When two people lift a welding positioner by its table, the pull of up to 350 N tries to draw the spindle's upper bearing out of its housing. This part keeps it in. The bearing is 55 mm outside and flush with the housing's top; its inner ring, 38.5 mm across, turns. The housing is 100 mm across, with four M6 threads on an 84 mm circle. The turning table passes 23 mm above, and 16 mm below it must stay free for clamping nuts, measured over the screw heads. Some 400 a year are wanted.

With 23 mm in all and 16 mm kept free, cover and screw heads together get 7 mm. A flat ring of 3 mm S235 under M6 button heads, 3.3 mm high, takes 6.3.

Its 48 mm bore covers 3.5 mm of the bearing's outer ring all round and stays 4.75 mm clear of the turning inner ring. The outside matches the housing's 100 mm, so no edge stands out. Four 6.6 mm clearance holes take the screws; each carries under 90 N of the lifting load, which 3 mm of steel bears easily.

The ring has no bend, step or fit, so the laser cuts it complete.

The model, in build123d:

```python
"""Bearing retainer."""

import math
from build123d import *

CLEAR = {3: 3.4, 4: 4.5, 5: 5.5, 6: 6.6, 8: 9}
BOSS_D = 100
BOSS_PCD = 84
BOSS_BORE = 48
RETAINER_T = 3  # over its button heads 16 stay free for bolts in the table's slots


def polar(r, angle):
    return r * math.cos(math.radians(angle)), r * math.sin(math.radians(angle))


def ring_of(circle, count=4, start=45):
    """Places evenly spaced on a pitch circle."""
    return [polar(circle / 2, start + 360 * k / count) for k in range(count)]


with BuildPart() as retainer:
    with BuildSketch():
        Circle(BOSS_D / 2)
        Circle(BOSS_BORE / 2, mode=Mode.SUBTRACT)
        with Locations(ring_of(BOSS_PCD)):
            Circle(CLEAR[6] / 2, mode=Mode.SUBTRACT)
    extrude(amount=RETAINER_T)

result = retainer.part
```
